Two upright plates, with their outer faces 110 mm either side of the centre plane, carry a seam welder's lower wheel, which presses down with 7.85 kN at 1,850 mm from the column; a prop at 1,012 mm helps, but is taken away for long work. With u forward from the column and z from the floor, a deck and current bar follow the top edge from z 264 at u 0 to z 629 at u 1,611 and level to u 1,865, the front ends at a nose plate from z 521 to 629, the root is welded to the column's front at u 0, from the base plate at z 19 upward, and work fixtures need M10 threads at z 298, u 490 and 590, and z 452, u 1,089 and 1,189. A shell of 600 mm diameter, with its axis at z 598, must slide over the arm back to u 1,150; 60 a year.

Without the prop each plate is a cantilever with 3.93 kN at its end, so I make it deep at the column and shallow at the wheel: 245 mm at the root, 108 mm at the level front. In 15.88 mm S235 the root then sees 3,925 x 1,850 / (15.88 x 245² / 6) = 46 MPa. The highest stress is about 700 mm out: 3,925 x 1,150 / (15.88 x 188² / 6) = 48 MPa.

The underside climbs more steeply than the top, which makes room for the shell. At u 1,150 the lower corner is at z 374 and 110 mm off centre, so it lies 250 mm from the shell's axis and clears the 300 mm radius by 50 mm.

The plate is flat and laser-cut, with no bends. Its M10 threads go right through, so the same piece serves on either side. They lie near mid-depth, where bending stress is low.

CAD program (FreeCAD, mm):

```python
"""Lower arm side. x is from the plate's mid-thickness, y from the column with forward negative (y = -u), z from the floor."""

import FreeCAD as App
import Part
from FreeCAD import Vector

RIGHT = Vector(1, 0, 0)
SIDES = (1, -1)

T16 = 15.88
T19 = 19.05
KNEE_TIP_Y = -1865
KNEE_TOP = [(0, 264), (-1611, 629), (KNEE_TIP_Y, 629)]
KNEE_UNDER = [(0, T19), (-1628, 521), (KNEE_TIP_Y, 521)]
FIXTURE_HOLES = [(y + s * 50, z) for y, z in ((-1139, 452), (-540, 298)) for s in SIDES]

points = [Vector(-T16 / 2, y, z) for y, z in KNEE_TOP + KNEE_UNDER[::-1]]
profile = Part.Face(Part.makePolygon(points + points[:1]))
part = profile.extrude(RIGHT * T16)

holes = [Part.makeCylinder(10 / 2, 2 * T16, Vector(-T16, y, z), RIGHT) for y, z in FIXTURE_HOLES]
part = part.cut(holes)

result = part
Part.show(result)
```
